- Leads heat from a flat aluminium bar above a circuit board to the motor carrier beneath it, and holds the two apart.
- The faces are parallel and 40 mm apart. The carrier has an M4 thread 9 mm deep at the post's centre; the bar is 8 mm thick with a 4.5 mm hole in line.
- The post's centre is 53.3 mm from the joint axis. The round board between the faces reaches 46 mm from that axis.
- Heat: 4.5 W through each post, lasting. A drop of 15 K is acceptable.
- Closed housing, no air flow.
- Four in each robot, 160 a year.

A plain tube does both jobs, with one long M4 screw through bar and post into the carrier. An M4 × 55 screw passes 48 mm and leaves 7 mm in the thread.

The board sets the diameter: 12 mm leaves 1.3 mm to its edge. With a 4.5 mm bore the section is 97 mm². In 6061, at about 167 W/m K, 40 mm of it gives 2.5 K/W, so 4.5 W costs 11 K. Steel, at a third of that conductivity or less, would exceed the 15 K.

The ends carry the heat across, so they are faced flat and square, with only a 0.3 mm chamfer outside, and go in with heat-conducting paste. A film of 0.02 mm at 1 W/m K on 86 mm² adds about 1 K at each end, which makes 13 K in all, within the 15 K. The bore is nearly nine diameters long, so it is drilled from both ends to the middle.

The model, in build123d:

```python
"""Heat post."""

from build123d import *

class Sizes:
    """A named list of sizes."""

    def __init__(self, **sizes):
        vars(self).update(sizes)


CLEAR = {2.5: 2.9, 3: 3.4, 4: 4.5, 5: 5.5, 6: 6.6, 8: 9, 10: 11, 16: 17.5}
PILOT_DEPTH = 3
MAGNET_OVERHANG = 2
WINDING_ROOM = 2
REAR_WALL = 9
PILLAR_L = 8
PCB_T = 1.6
READ_GAP = 0.5
READ_HEAD = 1
SHIM_T = 1  # a pack behind each encoder ring, made up from 0 to 2 to the measured height of its shoulder, sets that ring's gap within 0.1
LEAD_ANGLE = 90
TUBE_BEARING_W = 4
LARGE_ANGLES = {"motor": LEAD_ANGLE, "power": -16, "bus": 11, "encoder": 205, "brake": 318, "tube bus": 240}


def plug(name, width, depth, height, pitch, finish, grams, sold_as):
    return Sizes(name=name, width=width, depth=depth, height=height, pitch=pitch, finish=finish, grams=grams, sold_as=sold_as)


POWER_PLUG = plug("Large power plug", 16, 8.4, 25, 7.2, "yellow plastic", 8, "XT60 upright board socket and plug, 30 A lasting, 60 A peak, leads soldered sideways under a hood")
MOTOR_PLUG = plug("Large motor plug", 21, 8.4, 22, 6.2, "yellow plastic", 9, "MR60 upright board socket and plug, three poles, 30 A lasting, 60 A peak")
BUS_PLUG = plug("Bus plug", 7.9, 4.5, 8, 2, "white plastic", 0.4, "JST PH upright board socket and plug, three contacts of 2 A")
BRAKE_PLUG = plug("Brake plug", 5.9, 4.5, 8, 2, "white plastic", 0.3, "JST PH upright board socket and plug, two contacts of 2 A")
ENCODER_PLUG = plug("Encoder plug", 12, 4.25, 7.3, 1.25, "white plastic", 0.5, "JST GH upright board socket and plug, seven contacts")
SIGNAL_PLUGS = {"bus": BUS_PLUG, "brake": BRAKE_PLUG, "encoder": ENCODER_PLUG}
PLUS, MINUS = Sizes(name="Plus", m=4, pole=-0.5, heading=305), Sizes(name="Minus", m=3, pole=0.5, heading=335)
HEAT_GAP = 2.8
HEAT_POST_D = 12
HEAT_M = 4


def drive(**sizes):
    """One size of joint drive, with the stations along its axis."""
    s = Sizes(**sizes)
    s.stack_rear = s.stack_z - s.stack
    s.rotor_z = s.stack_z + MAGNET_OVERHANG
    s.disc_z = s.in_z - s.shaft_web
    s.floor_z = s.stack_rear - s.winding - WINDING_ROOM
    s.rear_z = s.floor_z - REAR_WALL
    s.brake_z = s.rear_z - s.brake_l
    s.reader_z = s.brake_z - PILLAR_L
    s.shaft_end = s.reader_z + READ_HEAD + READ_GAP
    s.output_ring_z = s.reader_z - PCB_T - READ_HEAD - READ_GAP
    s.board_z = s.reader_z - PCB_T - PILLAR_L
    s.tube_end = s.board_z - 1 - SHIM_T
    s.tube_bearing_z = s.in_z - TUBE_BEARING_W
    s.lip_z = s.out_z - PILOT_DEPTH
    s.screw_seat = s.out_z + s.out_web
    return s


BIG_TAIL = dict(bearing="6806", tail_d=30, bearing_d=42, neck_d=33, flats=27, ring_seat=26, tube_d=20, tube_bearing="6705", journal_d=25, tube_bearing_d=32, nut_d=24, ring_d=44,
                motor_shim_d=37, output_shim_d=28, brake_d=82, pillar_pcd=72, brake_m=4, brake_screw=16, brake_grip=8, lead_d=8, board="Large", board_d=92, board_bore=26, rim_plug=36.5, radii={"tube bus": 18.5, "encoder": 40.5},
                plugs={"power": POWER_PLUG, "motor": MOTOR_PLUG, "tube bus": BUS_PLUG, **SIGNAL_PLUGS}, angles=LARGE_ANGLES, poles_48v=(PLUS, MINUS))
LARGE = drive(name="Large", frame=32, series="high-torque ", mean_torque=281, peak_torque=433, gear_grams=(3060, 900, 400), flange_d=147, flange_t=11, flange_pcd=132, flange_m=5, flange_screw=25,
              body_d=115, body_depth=32.5, out_z=25, out_d=97, out_pcd=72, out_m=5, out_web=9, out_screw=16,
              in_z=-39.5, in_d=54, in_pcd=45, in_m=4, in_screw=16, shaft_web=12, hollow_d=44, hollow_bore=36,
              motor_d=115, stack=25, stack_z=-41, winding=6.5, gap_d=87, rotor_bore=72, rim=2.8, slots=24, poles=28, torque=4.3, rpm=2000, motor_grams=(549, 370, 367),
              carrier_d=122, carrier_t=5, seat_t=11, lead_r=48, brake_l=18, brake_torque=4, brake_grams=(520, 40), **BIG_TAIL)
DOWN = (Align.CENTER, Align.CENTER, Align.MAX)


def outline(*corners):
    """A half section from corners (diameter, z), or (diameter, z, chamfer): its points as (radius, z)."""
    spots, points = [Vector(c[0] / 2, c[1]) for c in corners], []
    for k, corner in enumerate(corners):
        here, sides = spots[k], (spots[k - 1], spots[(k + 1) % len(spots)])
        points += [here + (side - here).normalized() * corner[2] for side in sides] if len(corner) > 2 else [here]
    return [(round(p.X, 4), round(p.Y, 4)) for p in points]


def half_section(points, plane=Plane.XZ):
    with BuildSketch(plane) as sketch:
        with BuildLine():
            Polyline(*points, close=True)
        make_face()
    return sketch.sketch


def drill(patterns):
    """Drills the patterns into the part that is being built."""
    for p in patterns:
        with Locations(*p.places):
            if p.counterbore:
                CounterBoreHole(p.d / 2, p.counterbore[0] / 2, p.counterbore[1], p.depth + 0.5)
            elif p.countersink:
                CounterSinkHole(p.d / 2, p.countersink / 2, p.depth + 0.5, counter_sink_angle=90)
            elif p.blind:
                Cylinder(p.d / 2, p.depth, align=DOWN, mode=Mode.SUBTRACT)
                if p.tap:
                    Cylinder((p.d - p.tap) / 2, p.depth + 1.6 * p.tap, align=DOWN, mode=Mode.SUBTRACT)
            else:
                Cylinder(p.d / 2, p.depth + 0.5, align=DOWN, mode=Mode.SUBTRACT)


def board_top(s):
    return s.board_z - PCB_T


HEAT_BAR_Z = board_top(LARGE) - HEAT_GAP


def heat_post_section():
    length, bore = LARGE.rear_z - HEAT_BAR_Z, CLEAR[HEAT_M]
    return outline((bore, 0), (HEAT_POST_D, 0, 0.3), (HEAT_POST_D, length, 0.3), (bore, length))


section = heat_post_section()
patterns = ()

with BuildPart() as piece:
    revolve(half_section(section), axis=Axis.Z)
    drill(patterns)

result = piece.part
```
